Design the removable lid of a robot's battery box, which keeps the pack down when the robot is tipped and comes off without tools; one is made a year. The box is 37 x 51 mm outside with 10 mm corner radii and 2 mm walls, and its short walls have finger openings 20 mm wide and 28 mm deep from the rim, which the lid should close. Measured from the centre of the rim, grooves 12 mm long and 0.7 mm deep lie 3.8 mm down in both long walls, the 166 g pack's top lies 8 mm down, and its lead leaves 6 mm toward the front long wall, with a plug that passes through a 10 mm hole.

The lid is printed in ABS, top face down, so everything that hangs from it is built upward.

A 3 mm plate covers the rim, and a spigot 6 mm deep enters the box with 0.2 mm of play on each side. Two ridges, 10 mm long and 0.7 mm high, snap into the grooves. Their lower flank slopes at 25° so that they ride in easily; the upper one is at 45°, so a firm pull frees them.

Two tongues, 19.4 mm wide and 26.5 mm long, fill the finger openings. They stop 1.5 mm short of the bottom, which leaves a gap for a fingernail to start the lid.

A cross rib reaches 7.4 mm down and stops 0.6 mm above the pack. It holds the pack in a tip-over without pressing on it in use. The plug passes through a 10 mm hole directly over the lead.

The model, in CadQuery:

```python
"""Battery lid."""

import math
import cadquery as cq

PLAY = 0.2
BREAK = 0.3
PACK_H = 51
SKIN = 2
CRADLE_FLOOR = 3
PATCH_X = -4
BOX_L = 37
BOX_W = 51
BOX_H = 62
BOX_R = 10
LID_T = 3
LID_SPIGOT = 6
LID_HOLE = 10
BARB, BARB_L, BARB_DOWN, LID_RIB = 0.7, 10, 3.8, 3  # the lid snaps into the long walls, which give 0.5
SCALLOP_W, SCALLOP_DEEP, NAIL_GAP = 20, 28, 1.5  # finger and thumb reach 20 down the pack's ends; the lid's tongues close the openings
SIDES = (1, -1)


def barbs(face, top):
    """Two ridges on the faces at x = +-face, with a lead-in of 25 degrees below and a flank of 45 above."""
    z = top - BARB_DOWN
    section = cq.Workplane("XZ")
    for s in SIDES:
        section = section.polyline([
            (s * (face - BREAK), z + BARB + BREAK),
            (s * (face + BARB), z),
            (s * (face - BREAK), z - (BARB + BREAK) / math.tan(math.radians(25))),
        ]).close()
    return section.extrude(BARB_L / 2, both=True)


def scallop(top, side=0.0, below=0.0):
    """The finger opening in the short walls, made narrower by side at each edge and shorter by below."""
    width, deep = SCALLOP_W - 2 * side, SCALLOP_DEEP - below
    return (
        cq.Workplane("XZ")
        .center(0, top - deep / 2)
        .rect(width, deep)
        .extrude(BOX_W, both=True)
        .edges("|Y").edges("<Z").fillet(width / 2 - 2)
    )


def rounded_block(inset, height):
    """The box's outline, moved in by inset and extruded from z = 0."""
    return (
        cq.Workplane("XY")
        .rect(BOX_L - 2 * inset, BOX_W - 2 * inset)
        .extrude(height)
        .edges("|Z").fillet(BOX_R - inset)
    )


ridges, tongues = barbs(BOX_L / 2 - SKIN - PLAY, 0), scallop(0, BREAK, NAIL_GAP)
tongues = (
    rounded_block(0, -SCALLOP_DEEP)
    .cut(rounded_block(SKIN + PLAY, -SCALLOP_DEEP))
    .intersect(tongues)
)
plate = rounded_block(0, LID_T).faces(">Z").edges().chamfer(1.5)
spigot = rounded_block(SKIN + PLAY, -LID_SPIGOT).cut(rounded_block(2 * SKIN, -LID_SPIGOT))

# a rib keeps the pack down
rib = (
    cq.Workplane("XY")
    .center(PATCH_X, 0)
    .rect(LID_RIB, BOX_W - 3.5 * SKIN)
    .extrude(-(BOX_H - PACK_H - CRADLE_FLOOR - 3 * PLAY))
)

result = (
    plate.union(tongues)
    .union(spigot)
    .union(ridges)
    .union(rib)
    .faces(">Z").workplane(origin=(6, 0, 0))
    .hole(LID_HOLE)
)
```
